Above each wheel arm of a small load-carrying vehicle, a coil spring pushes against the frame. This part locates the coil's upper end and holds the bump stop inside it. Measure down from the underside of the frame rail, on the spring's axis.

- The rail is a 40 mm wide mild steel tube.
- The coil is 37 mm inside, 50 outside, of 6.5 mm wire. It is 126.5 mm long as installed, and its lower seat lies at 130.5.
- A rubber-like buffer, 25 mm across and 32 long, hangs on an M8 stud on the axis. Its lower face must be at 89.
- The stud also ends the arm's droop; it needs 16 mm of thread.
- The coil pushes with 1,130 N when the buffer is met. Its lower end then has tilted by 9 degrees and moved some 4 mm sideways.
- The frame may be 3 mm out after welding, but the stud must stand true to the arm's hinge.
- 160 a year, used indoors.

The lengths follow from the neighbours. The coil's seat is a flange 130.5 - 126.5 = 4 mm thick, and the buffer needs a post 89 - 32 = 57 mm long.

All of it is round, so I turn it from S235 bar, which welds to the rail. The flange is 50 mm across, as wide as the coil. Below it a 36 mm spigot, 8 mm long, centres the end coil with 0.5 mm of play all round. A cone then narrows the post to 25 mm, the buffer's own diameter. That leaves 6 mm between post and coil, more than the 4 mm that the coil's lower end moves.

The thread is M8, 18 mm deep, so the stud gets its 16 mm. It is drilled and tapped only after the post is welded on, from the same datum as the hinge, because the frame can be 3 mm out by then.

CAD program (CadQuery, mm):

```python
"""Spring post, drawn upside down: z = 0 is the underside of the rail, and Z points down.
Its thread is cut in the welded frame, in the set-up that mills the frame's faces for the arm's hinge."""

import cadquery as cq

LEAD = 0.5  # lead-in chamfers
SPRING_D = 50
CUP_D = 36
POST_FLANGE, POST_SPIGOT, POST_D, POST_L, POST_TAP = 4, 12, 25, 57, 18

POST_OUTLINE = [(POST_D / 2 - LEAD, POST_L), (POST_D / 2, POST_L - LEAD), (POST_D / 2, POST_FLANGE + POST_SPIGOT + 4),
                (CUP_D / 2, POST_SPIGOT), (CUP_D / 2, POST_FLANGE), (SPRING_D / 2, POST_FLANGE), (SPRING_D / 2, 0)]

result = (
    cq.Workplane("XZ")
    .polyline([(0, POST_L), *POST_OUTLINE, (0, 0)])
    .close()
    .revolve(360, (0, 0), (0, 1))
    .faces(">Z")
    .workplane(origin=(0, 0, POST_L))
    .hole(8, POST_TAP)
)
```
